This middle section of a small servo's case holds the motor, draws off up to 21.6 W of heat from it at stall, and joins two covers of 40.5 x 20.5 mm with 1.6 mm corners, whose sealing faces stand 19.3 mm apart. Measured from the centre of that outline, the upright 17 mm motor is at x = -10 mm, a potentiometer with a plate 17.7 mm long across the case is at x = 10.25, and four 2 mm screws pass at x = ±17.6, y = ±7.6. A gear deck of 38.3 x 18.3 mm sinks 3.1 mm into the upper end, a cover's spigot of the same outline and a circuit board take 3.0 mm at the lower end, dust and splashes reach the outside, and 100,000 are needed a year.

Heat decides the material. Aluminium 6063-T6 conducts well and extrudes into thin sections, and at 100,000 a year a die of its own is justified. Everything between the ends is one constant section, so after sawing only the ends and the motor's seat are machined, and the piece is anodised.

The seat is 17.06 mm across, which leaves 0.03 mm all round for adhesive, and 13.2 mm of its length remains between the end recesses. A web of about 1.3 mm parts it from the bay for the electronics. That bay is 17.9 mm wide and clears the potentiometer's plate by 0.1 mm on each side.

Each screw way is 2.3 mm across and slit into the nearest bay, so the die needs two stout cores and no thin ones for the screws. The recesses are 38.4 x 18.4 mm. They leave a plain rim 1.05 mm wide at each end, on which the covers' seals press.

The model, in CadQuery:

```python
"""Middle case."""

from math import atan2, degrees
import cadquery as cq

LENGTH, WIDTH, CORNER_R = 40.5, 20.5, 1.6
BOTTOM_H, CASE_H = 8, 19.3
FLOAT = 0.2
SCREW_X, SCREW_Y = 17.6, 7.6
SCREW_HOLE = 2.2
SCREW_SPOTS = [(sx * SCREW_X, sy * SCREW_Y) for sx in (-1, 1) for sy in (-1, 1)]
SPIGOT_L, SPIGOT_W, SPIGOT_R, SPIGOT_PLAY = 38.3, 18.3, 0.8, 0.05
STAGE_1 = (0.3, 10, 50)  # the finest hob's module
STAGE_4 = (0.5, 11, 34)


def centres(stage):
    module, pinion, wheel = stage
    return module * (pinion + wheel) / 2


OUT_X = 10.25
CENTRE_X = OUT_X - centres(STAGE_4)
MOTOR_X = CENTRE_X - centres(STAGE_1)
DECK_BOTTOM = -3.1
MOTOR_D = 17
GLUE_GAP = 0.06
CASE_WALL, SEAT_WEB, PORT_R, PORT_SLIT = 1.3, 1.3, 2.2, 1.5
SPIGOT_H = 1.8
BOARD_Z = BOTTOM_H + SPIGOT_H + FLOAT
BOARD_T = 1


def spigot(height, grow=0, z=0):
    """Block with the outline of the spigots, grown all round."""
    return (
        cq.Workplane("XY", origin=(0, 0, z))
        .rect(SPIGOT_L + 2 * grow, SPIGOT_W + 2 * grow)
        .extrude(height)
        .edges("|Z")
        .fillet(SPIGOT_R + grow)
    )


def corners(radius):
    """A quarter-round pad about each case screw, run out into its corner."""
    return (
        cq.Workplane("XY")
        .rarray(2 * (SCREW_X + radius), 2 * (SCREW_Y + radius), 2, 2)
        .rect(4 * radius, 4 * radius)
        .extrude(CASE_H)
        .edges("|Z")
        .fillet(radius)
    )


def screw_port(x, y):
    """A way for a screw, slit toward the inside. The deck is clamped on the metal round it."""
    slit = cq.Workplane("XY").center(-PORT_R, 0).rect(2 * PORT_R, PORT_SLIT).extrude(CASE_H)
    return (
        cq.Workplane("XY")
        .circle(SCREW_HOLE / 2 + 0.05)
        .extrude(CASE_H)
        .union(slit)
        .rotate((0, 0, 0), (0, 0, 1), degrees(atan2(y / SCREW_Y, x / SCREW_X)))
        .translate((x, y, 0))
    )


def case_body(seat_d):
    """The extruded section: a motor seat, a bay for the electronics, and a way for each screw."""
    motor_bay = cq.Workplane("XY").center(MOTOR_X, 0).circle(seat_d / 2).extrude(CASE_H)
    for x, y in SCREW_SPOTS[:2]:
        motor_bay = motor_bay.union(screw_port(x, y))

    bay_start, bay_end = MOTOR_X / 2 + SEAT_WEB, LENGTH / 2 - CASE_WALL
    seat = cq.Workplane("XY").center(MOTOR_X, 0).circle(MOTOR_D / 2 + SEAT_WEB).extrude(CASE_H)
    board_bay = (
        cq.Workplane("XY")
        .center((bay_start + bay_end) / 2, 0)
        .rect(bay_end - bay_start, WIDTH - 2 * CASE_WALL)
        .extrude(CASE_H)
        .cut(seat)
        .cut(corners(PORT_R))
    )
    for x, y in SCREW_SPOTS[2:]:
        board_bay = board_bay.union(screw_port(x, y))

    return (
        cq.Workplane("XY")
        .rect(LENGTH, WIDTH)
        .extrude(CASE_H)
        .edges("|Z")
        .fillet(CORNER_R)
        .cut(motor_bay)
        .cut(board_bay)
    )


result = (
    case_body(MOTOR_D + GLUE_GAP)
    .cut(spigot(-DECK_BOTTOM, SPIGOT_PLAY, CASE_H + DECK_BOTTOM))  # recess for the deck
    .cut(spigot(BOARD_Z + BOARD_T - BOTTOM_H, SPIGOT_PLAY))  # recess for board and bottom cover
)
```
